The back cushion of a camper sofa is also laid flat, front face down, as part of the bed, so its front face is leaned on and its rear face is slept on. This part covers the rest of its foam: the rear face and the sides. A separate front panel is sewn to it.

- Foam: 948 x 398 x 78 mm, corners of 15 mm radius, both faces' edges rounded by 8 mm.
- Measured from the finished cushion's rear, the underside carries a hook tape from 27.5 to 52.5 mm and an 850 mm zip from 56 to 70 mm. Neither may cross a seam.
- Finished thickness is 80 mm. No seam may lie on the front face or its rounded edge.
- The cover comes off for washing.
- Each bench has two, which makes 600 a year.

Where to put the seam is the main choice. The front edge's rounding begins 71 mm from the rear, and the zip ends at 70 mm. The seam runs round the sides at 70 mm, so it runs along the zip's edge without crossing it and stays off the surface that people lean on.

The cover is a close skin of 1 mm cloth over the foam: 950 x 400 mm outside, with 16 mm corners and a 9 mm rounding at the rear edge. It has no fullness, so the cloth lies smooth on the foam.

It is sewn from three flat pieces, a rear panel and two half borders that together go round the sides. Flat pieces can be cut from the roll without shaping, and the open front lets the tape and the zip be sewn on before the front panel closes it. The rear panel's own seam lies on the rounded edge of the face that is slept on, with its allowance turned inward.

Behind the zip, the lower half border has an opening of 830 x 6 mm, its middle 63 mm from the rear. If the cloth ran on unbroken there, opening the zip would free nothing and the cover couldn't come off for washing. The border is slit along the zip's middle and snipped to the opening's corners, and each long edge is turned in by 3 mm, which clears the 5 mm coil by 0.5 mm on each side. The zip still laps the cloth by 4 mm along both sides and by 10 mm at each end, where it is sewn on.

The part in FreeCAD (millimetres):

```python
"""Back cover, lying on its rear face: z runs from the cushion's rear to its front, and its underside is at -Y."""

import FreeCAD as App
import Part
from FreeCAD import Vector

CLOTH = 1
CUSHION_L, CUSHION_T, CUSHION_EDGE = 950, 80, 9
BACK_H = 400
BACK_R = 16
BACK_SEAM = CUSHION_T - CUSHION_EDGE - CLOTH
ZIP_L, ZIP_INSET, ZIP_LAP = 850, 17, 10  # the inset is from the cushion's front
SLIT_W = 6


def pad(width, corner_r, inset):
    """A cushion's shape up to the seam, inset from the outside of its cover."""
    body = Part.makeBox(
        CUSHION_L - 2 * inset,
        width - 2 * inset,
        BACK_SEAM - inset,
        Vector(-CUSHION_L / 2 + inset, -width / 2 + inset, inset),
    )
    corners = [e for e in body.Edges if abs(e.Vertexes[0].Z - e.Vertexes[-1].Z) > 1e-4]
    body = body.makeFillet(corner_r - inset, corners)
    rear = [e for e in body.Edges if all(abs(v.Z - inset) < 1e-4 for v in e.Vertexes)]
    return body.makeFillet(CUSHION_EDGE - inset, rear)


cloth = pad(BACK_H, BACK_R, 0).cut(pad(BACK_H, BACK_R, CLOTH))

# The opening behind the zip; its turned-in edges press into the foam and aren't drawn
slit_l = ZIP_L - 2 * ZIP_LAP
slit = Part.makeBox(
    slit_l,
    4 * CLOTH,
    SLIT_W,
    Vector(-slit_l / 2, -BACK_H / 2 - 2 * CLOTH, CUSHION_T - ZIP_INSET - SLIT_W / 2),
)

result = cloth.cut(slit)
Part.show(result)
```
